A small DC motor slides into a gearbox sleeve. This part keeps it there, pressed on its seat, and must go on by hand without tools. Distances are rearward from the motor's seat.

- Sleeve: 17.4 mm over its two flats, ending at 11.2.
- Hooks: one in the middle of each sleeve flat, 5 mm wide. The upright face stands at 5.9 and looks forward; its lip leaves 1.1 mm above the flat.
- Motor: 15.1 mm over flats, rear face at 25, with rear edges rounded to 2.6 mm. A bearing boss 8 mm across stands 2 mm out of that face, and a 2 mm shaft turns in it.
- Solder terminals on one flat, at 22.3: their collars leave 9 mm free between them.
- The owner's leads are later tied down over this part and must not chafe.
- 80,000 a year, indoors.

The part has to stretch over two hooks and then keep pulling, so it is a soft U of TPU, 1 mm thick. It is injection-moulded, with one slide for the inside of the U.

The band is 8.5 mm wide and passes between the terminal collars with 0.25 mm on each side. It follows the sleeve's flats, slopes down to the motor's and rounds the rear edges.

Each leg ends in an eye 11.5 mm wide, with a window of 5.4 × 6.2 mm for the 5 mm hook. The window's front edge lies 0.5 mm short of the hook's face, so the hooked strap stays stretched and pushes the motor on to its seat. The bar in front of the window is 3 mm wide and tucks under the lip.

At the back the band widens into a ring with an 8.2 mm hole. It fits round the bearing boss, which stops the strap sliding sideways and leaves the shaft free.

The part in CadQuery (millimetres):

```python
"""Motor strap. A soft U round the motor's end cap.

x is the motor's axis and points forward; the motor's seat is at x = REAR, 25.8 behind the origin. The flats face +z and -z.
"""

import math

import cadquery as cq

CASE_L = 37
NOSE = 11.2
CASE_EDGE_R = 0.5
REAR = NOSE - CASE_L
SLEEVE_T = 17.4
HOOK_X = -31.7
CLEARANCE = 0.2
END_PLAY = 0.1
CAN_AF = 15.1
CAN_L = 20
CAP_L = 5
CAP_R = 2.6
CAP_BOSS_D = 8
MOTOR_END = REAR - CAN_L - CAP_L
STRAP_T, STRAP_W, STRAP_RING_D = 1, 8.5, 12.4
STRAP_EYE, STRAP_EYE_R, STRAP_WINDOW, STRAP_BAR = (10.5, 11.5), 2, (5.4, 6.2), 2.5
STRAP_STRETCH = 0.5  # at the hooks, so that it pulls the motor onto its seat

front, flat = HOOK_X + STRAP_BAR, SLEEVE_T / 2


def strap_room(grow=0):
    """What the strap goes round, as wide as the strap; grow gives its outer side."""
    knee = front - STRAP_EYE[0]
    leg = [(front, flat + grow), (knee, flat + grow), (MOTOR_END + CAP_R, CAN_AF / 2 + grow), (MOTOR_END - grow, CAN_AF / 2 + grow)]
    return (
        cq.Workplane("XZ", origin=(0, STRAP_W / 2, 0))
        .polyline(leg + [(x, -z) for x, z in reversed(leg)])
        .close()
        .extrude(STRAP_W)
        .edges("|Y")
        .edges("<X")
        .fillet(CAP_R - END_PLAY + grow)
    )


band = strap_room(STRAP_T).cut(strap_room())

# eyes for the hooks
eye = (
    cq.Workplane("XY", origin=(front - STRAP_EYE[0] / 2, 0, flat))
    .rect(*STRAP_EYE)
    .extrude(STRAP_T)
    .edges("|Z")
    .fillet(STRAP_EYE_R)
)
window = (
    cq.Workplane("XY", origin=(HOOK_X - STRAP_STRETCH - STRAP_WINDOW[0] / 2, 0, 0))
    .box(*STRAP_WINDOW, 2 * SLEEVE_T)
    .edges("|Z")
    .fillet(CASE_EDGE_R)
)

# ring round the rear bearing
ring_r = STRAP_RING_D / 2
ring_z = CAN_AF / 2 - (CAP_R - END_PLAY)
ring_y = math.sqrt(ring_r**2 - ring_z**2)
ring = (
    cq.Workplane("YZ", origin=(MOTOR_END, 0, 0))
    .moveTo(ring_y, -ring_z)
    .threePointArc((ring_r, 0), (ring_y, ring_z))
    .lineTo(-ring_y, ring_z)
    .threePointArc((-ring_r, 0), (-ring_y, -ring_z))
    .close()
    .extrude(-STRAP_T)
)
boss = (
    cq.Workplane("YZ", origin=(MOTOR_END - 2 * STRAP_T, 0, 0))
    .circle((CAP_BOSS_D + CLEARANCE) / 2)
    .extrude(4 * STRAP_T)
)

strap = band.union(eye).union(eye.mirror("XY")).cut(window).union(ring).cut(boss)

result = strap
```
